A spring balancer helps a robot's shoulder. This part draws the springs together as the arm leans, and slides through their swivelling seat.

1. Datum: centre of the rod end on the arm's crank. Its M12 male shank is threaded from 24 to 54 mm, and a 6 mm lock nut goes on it.
2. The seat's centre lies 102 mm from the datum with the arm upright, and up to 154 mm when it leans.
3. Two PTFE-lined bushes, 16 mm bore, slide on the part from 10 mm before the seat's centre to 45 mm beyond it.
4. The springs bear 31 mm beyond the seat's centre. They must be 150 mm long with the arm upright. Their end plate has a socket 16.2 mm across, its floor level with the springs' far end, and takes an M10 countersunk screw.
5. Pull: 2.0 kN upright, 3.3 kN at most.
6. A fitter must be able to hold the springs compressed, arm upright, with the rod end off.
7. 300 a year.

The bushes want a hard, smooth 16 mm surface, which ground and hardened shaft steel has as bought. It needs cutting to length, a chamfer, one cross hole and a thread in each end. The hard skin, some 2 mm deep, blunts saws and common drills, so an abrasive wheel cuts and chamfers the rod and a carbide drill makes the cross hole. The M12 thread leaves a wall of only 2 mm, nearly all of it skin, so the 40 mm at that end are annealed before tapping; no bush runs there.

The far end goes through the bushes first, and a sharp edge would score their lining, so this end has a 1 mm chamfer. That leaves a flat 14 mm across, against which the M10 screw clamps the end plate.

The springs fix the far end: 102 + 31 + 150 = 283 mm from the rod end's centre. The near end is at 34 mm, which leaves room for the lock nut and 20 mm of engaged M12 thread. The rod is thus 249 mm long.

The weakest section is round the M12 thread: 3,300 N on π/4·(16² - 12²) = 88 mm² is 38 MPa.

For fitting, a 5 mm hole crosses the rod at 89.5 mm. With the arm upright the seat begins at 92 mm, so a pin in the hole rests against it and holds the 2.0 kN. The seat never comes nearer than that, so the hole never runs into a bush.

The model, in CadQuery:

```python
"""Balancer rod."""

from math import radians, tan
import cadquery as cq

balancer_crank = 40
balancer_pivot = 142
rod_d = 16
spring_upright = 150
spring_seat = 31
plate_at = balancer_pivot - balancer_crank + spring_seat + spring_upright  # from the pin, along the rod
rod_start = 34
lock_pin_d = 5
lock_pin_at = balancer_pivot - balancer_crank - 10 - lock_pin_d / 2  # just outside the seat when the arm stands upright
PITCH = {3: 0.5, 4: 0.7, 5: 0.8, 6: 1.0, 8: 1.25, 10: 1.5, 12: 1.75, 16: 2.0}


def tapped_hole(d, depth, z, way=1):
    """The room of a blind tapped hole in the plane z, its axis pointing out of the face."""
    r, core, end = d / 2, (d - PITCH[d]) / 2, depth + 2 * PITCH[d]
    tip = end + core * tan(radians(20))
    profile = [(0, 0), (r, 0), (r, -depth), (core, -depth), (core, -end), (0, -tip)]
    return (
        cq.Workplane("XZ")
        .polyline([(x, z + way * y) for x, y in profile])
        .close()
        .revolve(360, (0, 0), (0, 1))
    )


def make_balancer_rod():
    """z from the crank pin. With the arm upright, a pin through the cross hole holds the springs while the crank is put on or taken off."""
    rod = (
        cq.Workplane("XY", origin=(0, 0, rod_start))
        .circle(rod_d / 2)
        .extrude(plate_at - rod_start)
        .faces(">Z")
        .edges()
        .chamfer(1)  # this end enters the bushes first
    )
    cross_hole = (
        cq.Workplane("YZ", origin=(0, 0, lock_pin_at))
        .circle(lock_pin_d / 2)
        .extrude(rod_d, both=True)
    )
    return (
        rod.cut(cross_hole)
        .cut(tapped_hole(12, 26, rod_start, -1))
        .cut(tapped_hole(10, 25, plate_at))
    )


result = make_balancer_rod()
```
